- Two lifting chains must share the weight of a welding boom. They pull up on the ends of a rocking beam, and the beam's middle rests on a single pivot. This part is one of the beam's two equal side plates.
- Datum: the middle pivot. The chains' eye anchors are at 160 mm to either side, in line with it.
- All three pins are 20 mm; anchors and pivot piece are 22 mm thick and sit between the plates.
- It rocks 5 degrees either way as the chains stretch.
- Load: 25.4 kN in both chains together if the carriage jams, 13.8 kN in normal use.
- A toothed strip on the column comes within 18 mm of the inner face of the nearer plate. Pin heads need 4 mm of that.
- 120 a year.

Each plate carries half of 25.4 kN, so 6.35 kN at either end. At the middle pin that bends it with 6.35 x 160 = 1,016 N m, and the bending falls to nothing at the ends.

The outline follows the moment: 76 mm high at the middle, tapering to round eyes of 44 mm. With 9.53 mm of thickness, the section through the middle hole sees 113 MPa, about a third of S355's yield. The eyes keep 12 mm of metal round each hole. Plate and pin head together take 13.5 mm of the 18 mm beside the toothed strip.

The plate is flat, so laser cutting gives the whole outline. The three holes are reamed to 20.03 mm afterwards, because the pins must turn in them and both plates must line up. Being symmetrical, the plate fits either side and either way round.

The model, in CadQuery:

```python
"""Chain yoke. One of the two cheeks of the equaliser, about its middle pin."""

import cadquery as cq

CHAIN_X = 160
SLIP_FIT = 0.03
YOKE_T = 9.53
YOKE_H = 76
YOKE_EYE = 44
YOKE_PIN = 20

eyes = [(k * CHAIN_X, 0) for k in (-1, 0, 1)]
yoke = (
    cq.Workplane("XY")
    .moveTo(-CHAIN_X, -YOKE_EYE / 2)
    .lineTo(0, -YOKE_H / 2)
    .lineTo(CHAIN_X, -YOKE_EYE / 2)
    .threePointArc((CHAIN_X + YOKE_EYE / 2, 0), (CHAIN_X, YOKE_EYE / 2))
    .lineTo(0, YOKE_H / 2)
    .lineTo(-CHAIN_X, YOKE_EYE / 2)
    .threePointArc((-CHAIN_X - YOKE_EYE / 2, 0), (-CHAIN_X, -YOKE_EYE / 2))
    .close()
    .extrude(YOKE_T)
    .faces(">Z")
    .workplane(origin=(0, 0, 0))
    .pushPoints(eyes)
    .hole(YOKE_PIN + SLIP_FIT)
)

result = yoke
```
